An oil-filled steering drive has a flat lid on a milled tub, and this part seals the joint. Each vehicle has two drives, so four a year. Datum: the output shaft's axis, x along the tub.

The tub's rim runs from x -142 to 39 and y -27 to 27, with 4 mm corners. Its opening is a rectangle with 8.5 mm corners, from x -130 to 29 and 41.2 mm wide. It widens to a 43 mm circle about the datum, and to y ±23 in two arcs of 8.5 mm radius at x -73.

Eight M3 screws pass at x -135, -88, -27 and 33, y ±23.8. They are tightened until lid and tub stand 0.8 mm apart.

Inside is thin synthetic oil, at most 0.45 bar above the sea outside. The lid comes off for service.

An O-ring would need a groove, and beside the arcs at x -73 the rim is only 4 mm wide. A flat gasket uses the whole rim and needs no groove.

Nitrile rubber stands both the oil and sea water. A 1 mm sheet closed to 0.8 mm is squeezed by 20%, ample for 0.45 bar.

The outer edge follows the tub, 181 x 54 mm, and the inner edge follows the opening exactly. Squeezed, the rubber bulges into the gears' room, by about 0.8 mm along the sides and up to 1.5 mm at the ends. That does no harm, since the gears turn more than 12 mm below the lid. Eight 3.4 mm holes pass the screws and keep the gasket in place while the lid goes on. At the tightest holes 1.5 mm of rubber remains on each side.

A laser cuts it straight from the drawing. For four a year a cutting die would not pay, and a spare is quickly made after a service.

CAD program (CadQuery, mm):

```python
"""Actuator gasket."""

import cadquery as cq

TUB = (-142, 39, -27, 27)
TUB_ROOM = (-130, 29, -20.6, 20.6)
TUB_ROOM_R = 8.5
GASKET_T = 1
WHEEL_ROOM_D, PILLAR_ROOM = 43, 2.4  # the opening's circle about the shaft, and how far its two arcs reach beyond the straight sides
TUB_SCREWS = [(x, y) for x in (-135, -88, -27, 33) for y in (-23.8, 23.8)]
TUB_R = 4
PILLAR_X = -73
CLEAR = {3: 3.4, 4: 4.5, 5: 5.5, 6: 6.6, 8: 9, 16: 16.5, 25: 25.5}


def both(points):
    """The points, and their mirror images across the x axis."""
    return [(x, s * y) for s in (1, -1) for x, y in points]


def panel(span, r):
    """A plate (x from, x to, y from, y to) with round corners."""
    x0, x1, y0, y1 = span
    return (
        cq.Workplane("XY")
        .center((x0 + x1) / 2, (y0 + y1) / 2)
        .rect(x1 - x0, y1 - y0)
        .extrude(GASKET_T)
        .edges("|Z")
        .fillet(r)
    )


def tub_room():
    wheel = cq.Workplane("XY").circle(WHEEL_ROOM_D / 2).extrude(GASKET_T)
    pillars = (
        cq.Workplane("XY")
        .pushPoints(both([(PILLAR_X, TUB_ROOM[3] + PILLAR_ROOM - TUB_ROOM_R)]))
        .circle(TUB_ROOM_R)
        .extrude(GASKET_T)
    )
    return panel(TUB_ROOM, TUB_ROOM_R).union(wheel).union(pillars)


screws = cq.Workplane("XY").pushPoints(TUB_SCREWS).circle(CLEAR[3] / 2).extrude(GASKET_T)

result = panel(TUB, TUB_R).cut(tub_room()).cut(screws)
```
